- Needed: 16 a year, for the hip and knee shafts of a small walking robot.
- It fills the space along an 11.98 mm shaft between two pieces that turn with that shaft, so nothing rubs on it.
- The space is 20 mm long at both joints. Shim rings of 12 x 18 mm, 0.1 to 0.8 mm thick, share it and set 0.1 mm of side play.
- At one end, in either joint, is an encoder's clamp hub of 15.5 mm. The encoder's fixed housing stands 2 mm back from that hub's end face and must not be touched.
- Side load in a fall: 560 N along the shaft.
- Dry, indoors.

This is a plain spacer, so it is turned from 6061 bar and parted off. Steel would add weight for nothing: on the 48 mm² where it meets the clamp hub, 560 N is about 12 MPa.

The length is 19.5 mm. That leaves 0.5 mm in the 20 mm space, enough for a 0.4 mm shim and the 0.1 mm of play, with thinner and thicker shims to take up the tolerances of the whole row.

The bore of 12.1 mm slides freely over the shaft. The outside is 16 mm, just more than the clamp hub, so the hub's whole end face is supported. Because the housing stands 2 mm back, this diameter cannot rub on it. Edges are broken by 0.3 mm.

The part in FreeCAD (millimetres):

```python
"""Sleeve."""

import FreeCAD as App
import Part
from FreeCAD import Vector

SLEEVE_L = 19.5
AXLE = 12


def spin(profile):
    """Revolves a profile (r, z) about Z."""
    points = [Vector(r, 0, z) for r, z in profile]
    face = Part.Face(Part.makePolygon([*points, points[0]]))
    return face.revolve(Vector(0, 0, 0), Vector(0, 0, 1), 360)


def tube(bore, outside, length, edge=0.3):
    inner, outer = bore / 2, outside / 2
    return [
        (inner + edge, 0), (outer - edge, 0),
        (outer, edge), (outer, length - edge),
        (outer - edge, length), (inner + edge, length),
        (inner, length - edge), (inner, edge),
    ]


SLEEVE = tube(AXLE + 0.1, 16, SLEEVE_L)


def make_sleeve():
    return spin(SLEEVE)


result = make_sleeve()
Part.show(result)
```
